A holder for four AA cells needs its minus contact: one per holder, 30,000 a year.

Datum: inner face of the holder's end wall, on the cell's axis. A solder lug 0.5 mm thick, with a ring 7 mm in diameter, lies on the wall, and your part lies on the lug. A brass eyelet clamps both to the wall: its barrel is 4 mm in diameter and its flange 5.4 mm. The eyelet is pushed in from the cell's side after your part is in place, and the riveting tool follows it.

The flat end of the cell stops between 3.8 and 5.1 mm from the wall, depending on the cell's length. It should be pressed with 3 to 4 N so that contact holds while the car bumps along. The current is up to 2.4 A. Cells are changed often, by children.

One length of 0.5 mm nickel-plated spring-steel wire, coiled, does everything; the plating keeps the contact clean.

It starts with an open eye of 2.3 mm radius. That fits round the eyelet's barrel and lies wholly under its flange, which clamps it to the lug. The wire then swings out into the coil.

The coil has to let the eyelet through. It narrows only from 3.4 to 3.1 mm radius, so its tip is 5.7 mm clear inside, against a flange of 5.4 mm.

Four turns give 80,000 × 0.5⁴/(8 × 6.5³ × 4) = 0.57 N/mm. The free length is 10 mm. Standing on the lug, it is pressed to between 3.3 and 4.6 mm, which gives 3.1 to 3.8 N. Fully closed it is about 2.5 mm high, so even the longest cell doesn't crush it.

The part in CadQuery (millimetres):

```python
"""End spring. Its eye lies on the minus lug, under an eyelet of its own.

The origin is on the cell's axis at the lug's face, 0.5 mm from the end wall; z points to the cell.
"""

from math import cos, pi, sin
import cadquery as cq

WIRE_D = 0.5
SPRING_L = 10
SPRING_EYE_R = 2.3
END_SPRING_R, END_SPRING_TURNS = (3.4, 3.1), 4  # 3 to 4 N; its eyelet and the anvil pass through its tip


def polar(radius, angle):
    return radius * cos(angle), radius * sin(angle)


def contact_spring(lead, radii, count):
    """A conical contact along z. Its wire first lies flat along the lead, which ends on the cone's base at x = 0."""
    (base_r, tip_r), steps = radii, 12
    cone = [cq.Vector(*polar(base_r + (tip_r - base_r) * t, pi / 2 + 2 * pi * count * t),
                      WIRE_D / 2 + (SPRING_L - WIRE_D) * t)
            for t in (k / (steps * count) for k in range(steps * count + 1))]
    tangents = [cq.Vector(-1, 0, 0), cq.Vector(-1, 0, (SPRING_L - WIRE_D) / (2 * pi * count * tip_r))]
    coil = cq.Edge.makeSpline(cone, tangents=tangents, scale=False)
    cuts = [coil.paramAt(k / steps) for k in range(steps + 1)]
    turns = [coil.trim(start, end) for start, end in zip(cuts, cuts[1:])]
    path = cq.Wire.assembleEdges([*lead.Edges(), *turns])
    return (
        cq.Workplane("ZY", origin=(0, SPRING_EYE_R, WIRE_D / 2))
        .circle(WIRE_D / 2)
        .sweep(path, transition="transformed")
    )


lead_r = (END_SPRING_R[0] + SPRING_EYE_R) / 2
lead = (
    cq.Workplane("XY", origin=(0, 0, WIRE_D / 2))
    .moveTo(0, SPRING_EYE_R)
    .threePointArc((-SPRING_EYE_R, 0), (0, -SPRING_EYE_R))
    .threePointArc((lead_r, (END_SPRING_R[0] - SPRING_EYE_R) / 2), (0, END_SPRING_R[0]))
    .wire()
)

result = contact_spring(lead.val(), END_SPRING_R, END_SPRING_TURNS)
```
